One shaft has to join all the turning parts of a frameless motor that drives a robot's elbow through a belt.

Positions are along the axis from the top of the lower bearing:

- encoder magnet, in a cup for a 6 mm shaft: the shaft must end at -36.5
- brake from -33 to -8; its disc has a 6 mm bore with a 0.5 mm flat
- lower bearing 688 (8 mm bore), -5 to 0, fixed
- magnet rotor, 26 mm bore, glued, 6 to 20
- upper bearing 688, 48 to 53, pushed downward by a spring washer
- belt pulley, 8 mm bore, 57 to 77.4, with a set screw at 60.75

Rotor and upper parts go on from the pulley's end. The pulley sees about 0.6 N m and 80 N of belt pull at its middle, at 71. Make 100 a year.

Six parts share this shaft, so its diameters follow their bores, and all are turned from one C45 bar to keep them in line.

It steps from 6 mm at the encoder to 8 mm in the lower bearing, then to a 10 mm shoulder at 0. A second 10 mm shoulder, at 48, meets the upper bearing. The spring washer's push thus passes through the shaft into the fixed lower bearing and takes up the play of both.

Between them a 25.96 mm hub leaves 0.04 mm for the rotor's adhesive. A collar of 28.5 mm and 3 mm thickness below it stops the rotor at 6. The rotor passes over the 10 mm part on its way in.

Flats 0.5 mm deep drive the brake disc and take the pulley's screw. The shaft ends at 76, inside the pulley. The belt overhangs the bearing's middle by 20.5 mm: 80 N bends the 8 mm section at about 33 N/mm².

The part in build123d (millimetres):

```python
"""Elbow motor shaft. The top of the lower bearing lies at z = 52; the pulley's end is up."""

from functools import cache
from build123d import *

ELBOW_PULLEY_Z = 109
SMALL_MOTOR = dict(od=50, stack=14, length=22, gap=35, bore=26, rim=1.6)
CAN_STATOR_Z = 58
CAN_WEB = (44, 52)
CAN_BEARING_Z = 100
SMALL_BRAKE = (46, 25, 40)
MAGNET_STUB = 6
BEARINGS = {"6805": (25, 37, 7), "6802": (15, 24, 5), "688": (8, 16, 5)}
LEAD_IN = 0.5
BOND = 0.04
HERE = Location()


def rect(u0, u1, v0, v1, r=0):
    with BuildSketch() as sketch:
        with Locations(((u0 + u1) / 2, (v0 + v1) / 2)):
            RectangleRounded(abs(u1 - u0), abs(v1 - v0), r) if r else Rectangle(abs(u1 - u0), abs(v1 - v0))
    return sketch.sketch


def outline(*corners):
    """A polygon; a third number rounds that corner."""
    with BuildSketch() as sketch:
        Polygon(*[c[:2] for c in corners], align=None)
        for c in corners:
            if len(c) > 2:
                fillet(sketch.vertices().sort_by_distance((*c[:2], 0))[0], c[2])
    return sketch.sketch


def pad(shape, axis, a, b, mode=Mode.ADD, on=HERE):
    """Extrudes a sketch of the other two coordinates from a to b along an axis."""
    low, high = min(a, b), max(a, b)
    plane = {"x": Plane.YZ.offset(low), "y": Plane.XZ.offset(-high), "z": Plane.XY.offset(low)}[axis]
    plane = Plane(on * plane.location)
    extrude([plane * face for face in shape.faces()], high - low, dir=plane.z_dir, mode=mode)


def pocket(shape, axis, a, b, on=HERE):
    pad(shape, axis, a, b, Mode.SUBTRACT, on)


def turned(*profile, mode=Mode.ADD):
    """Revolves a profile of (diameter, z) about z."""
    revolve(Plane.XZ * outline(*[(p[0] / 2, *p[1:]) for p in profile]).face(), Axis.Z, mode=mode)


FLAT = 0.5  # depth of a shaft's flat


def flat(d, z0, z1):
    pocket(rect(-d, d, z0, z1), "x", d / 2 - FLAT, d)


STUB_END = 3.5  # how far a shaft reaches into an on-axis encoder


@cache
def make_elbow_motor_shaft():
    journal, hub = BEARINGS["688"][0], SMALL_MOTOR["bore"] - BOND
    start, end = CAN_WEB[0] - SMALL_BRAKE[1] - STUB_END, ELBOW_PULLEY_Z + 19
    hub_end = CAN_STATOR_Z + SMALL_MOTOR["stack"]
    with BuildPart() as shaft:
        turned((0, start), (MAGNET_STUB - 1, start), (MAGNET_STUB, start + LEAD_IN), (MAGNET_STUB, CAN_WEB[0] + 1), (journal - 1, CAN_WEB[0] + 1), (journal, CAN_WEB[0] + 1.5), (journal, CAN_WEB[1]), (10, CAN_WEB[1]),
               (10, CAN_STATOR_Z - 3), (hub + 2.5, CAN_STATOR_Z - 3), (hub + 2.5, CAN_STATOR_Z), (hub, CAN_STATOR_Z), (hub, hub_end - LEAD_IN), (hub - 1, hub_end), (10, hub_end), (10, CAN_BEARING_Z),
               (journal, CAN_BEARING_Z), (journal, end - LEAD_IN), (journal - 1, end), (0, end))
        flat(journal, ELBOW_PULLEY_Z, ELBOW_PULLEY_Z + 8)
        flat(MAGNET_STUB, start - 1, CAN_WEB[0] - 1)  # drives the brake's disc
    return shaft.part


result = make_elbow_motor_shaft()
```
